This is one of two upright sides of a wing module's frame; 160 a year. x runs outward from the robot's centre, z up from the actuator's axis.

All the neighbours are 0.16 mm sheet:
- centre webs at z = ±2.43, reaching x = 5.39 in the sides and 5.88 between them
- base plate, x = 5.88 to 6.04, tabs 1 mm high at z = 0 and ±2.4
- front plate, x = 12.73 to 12.89, tabs at z = 0 and ±2.65
- beam webs, |z| = 3.60 to 3.76, tabs 1 mm long at x = 6.99, 9.29 and 11.59
- ribs at x = 8.14 and 10.44, ends at |z| = 3.9 to 4.1
- rungs, |z| = 1.35 to 1.51, x = 12.89 to 13.39

The actuator, 6.1 mm across and 5.84 mm long, enters sideways, 0.32 mm outward of its seat. Its outer cap later reaches x = 12.23. A linkage leaf, 1.8 mm high, is glued inside one of the two sides, from x = 12.89 to 13.54. A live 0.08 mm wire, at 1925 V and with insulation proof against 3 kV, needs anchoring near the inner end. The two sides share 1 N along x, reversing at 400 Hz.

The actuator enters sideways, so the plate is mostly window: 6.5 mm long and 6.8 mm high, from x = 6.04 to 12.54. That passes the actuator with its 0.32 mm offset, and leaves 0.31 mm beyond the cap at full travel.

Laser-cut carbon laminate, 0.16 mm thick, gives the stiffness at least mass. The beams above and below the window are 0.7 mm deep in the middle. They are weakest at the inner slots, where 0.27 mm remains. The side with the leaf takes nearly the whole load: 1 N / (2 × 0.27 × 0.16) = 12 MPa in tension.

The leaf also bends that side's outer end, most at the rung slots, where 0.35 mm remains. With 0.5 N going to each beam on a lever of 2.4 mm, that is at most 6 × 1.2 / (0.16 × 0.35²) = 370 MPa, if the corners, rungs and front plate give no help. Cross-plied laminate bears some 600 MPa once, but less over millions of beats, so one frame must be run at full load before the batch is cut.

Slots leave 0.1 mm at each end of a tab, for glue. Those for the rungs and centre webs are open at the plate's ends, so these parts slide in after the frame is closed. A tongue, 1.8 mm high, reaches x = 13.64 and backs the linkage leaf right to its end. The inner edge is hollowed between the two web notches to save mass. A 0.25 mm eye at each inner corner can anchor the wire, so the plate fits either way up. The laminate conducts, and only the wire's insulation keeps the frame from going live, so a drop of glue must hold the wire still in the eye, or the cut edge could chafe it.

The part in build123d (millimetres):

```python
"""Side plate, drawn flat: x runs outward from the robot's centre, and y here is the brief's z."""

from build123d import *

SHEET = 0.16
PLAY = 0.1  # at each end of a tab, and half of it on each face; the glue fills it
SLOT = SHEET + PLAY
ROLL_X = 8.8  # from the robot's centre to the middle of the actuator
ROLL_LENGTH = 5
CONTACT = 0.1  # conductive paste under each of the actuator's end caps
ROLL_IN = ROLL_X - ROLL_LENGTH / 2
BASE_X = ROLL_IN - CONTACT - SHEET
FRAME_HEIGHT = 8.2
END_HEIGHT = 7.7
WINDOW_LENGTH, WINDOW_HEIGHT = 6.5, 6.8
POST, INNER_POST = 0.85, 0.55
HORN, SHOULDER = 0.45, 0.15
NOTCH_Z, NOTCH_HEIGHT = 2.35, 0.3
BAY, CROWN = 2.3, 2.7
EAR, TAB = 0.2, 1
MORTISE = TAB + 2 * PLAY
BEAM_Z = 3.6
TONGUE = 0.25
RUNG_Z, RUNG_DEPTH = 1.35, 0.5
FRONT_TABS_Z = (-2.65, 0, 2.65)
BASE_TABS_Z = (-2.4, 0, 2.4)
EYE_X, EYE_Z, EYE_D = BASE_X - 0.35, 3.25, 0.25  # anchors the live wire
TOP = FRAME_HEIGHT / 2
FRAME_IN = BASE_X - INNER_POST
FRAME_MID = BASE_X + WINDOW_LENGTH / 2
FRAME_OUT = BASE_X + WINDOW_LENGTH + POST
HORN_X = FRAME_IN - HORN
FRONT_X = FRAME_OUT - RUNG_DEPTH - SHEET
BAYS_X = [FRAME_MID + k * BAY for k in (-1, 0, 1)]
RIBS_X = [FRAME_MID + k * BAY / 2 for k in (-1, 1)]
HINGE_LENGTH = 1.8
FROM_END = (Align.MIN, Align.CENTER)
BOTH = (1, -1)

with BuildPart() as plate:
    with BuildSketch():
        with BuildLine():
            upper = Polyline((HORN_X, NOTCH_Z), (FRAME_IN, NOTCH_Z), (FRAME_IN, NOTCH_Z + NOTCH_HEIGHT), (HORN_X, NOTCH_Z + NOTCH_HEIGHT),
                             (FRAME_IN + SHOULDER, END_HEIGHT / 2), (FRAME_MID - CROWN / 2, TOP), (FRAME_MID + CROWN / 2, TOP),
                             (FRAME_OUT, END_HEIGHT / 2), (FRAME_OUT, 0))
            mirror(upper, about=Plane.XZ)
            ThreePointArc((HORN_X, NOTCH_Z), (FRAME_IN, 0), (HORN_X, -NOTCH_Z))
        make_face()
        with Locations((FRAME_OUT, 0)):
            Rectangle(TONGUE, HINGE_LENGTH, align=FROM_END)
        with Locations((FRAME_MID, 0)):
            Rectangle(WINDOW_LENGTH, WINDOW_HEIGHT, mode=Mode.SUBTRACT)
        with Locations([(x, s * (BEAM_Z + SHEET / 2)) for x in BAYS_X for s in BOTH]):
            Rectangle(MORTISE, SLOT, mode=Mode.SUBTRACT)
        with Locations([(x, s * TOP) for x in RIBS_X for s in BOTH]):
            Rectangle(SLOT, 2 * (EAR + PLAY), mode=Mode.SUBTRACT)
        with Locations([(BASE_X, z) for z in BASE_TABS_Z]):
            Rectangle(2 * SHEET, MORTISE, mode=Mode.SUBTRACT)
        with Locations([(FRONT_X + SHEET / 2, z) for z in FRONT_TABS_Z]):
            Rectangle(SLOT, MORTISE, mode=Mode.SUBTRACT)
        with Locations([(FRAME_OUT, s * (RUNG_Z + SHEET / 2)) for s in BOTH]):
            Rectangle(2 * RUNG_DEPTH, SLOT, mode=Mode.SUBTRACT)
        with Locations([(EYE_X, s * EYE_Z) for s in BOTH]):
            Circle(EYE_D / 2, mode=Mode.SUBTRACT)
    extrude(amount=SHEET)

result = plate.part
```
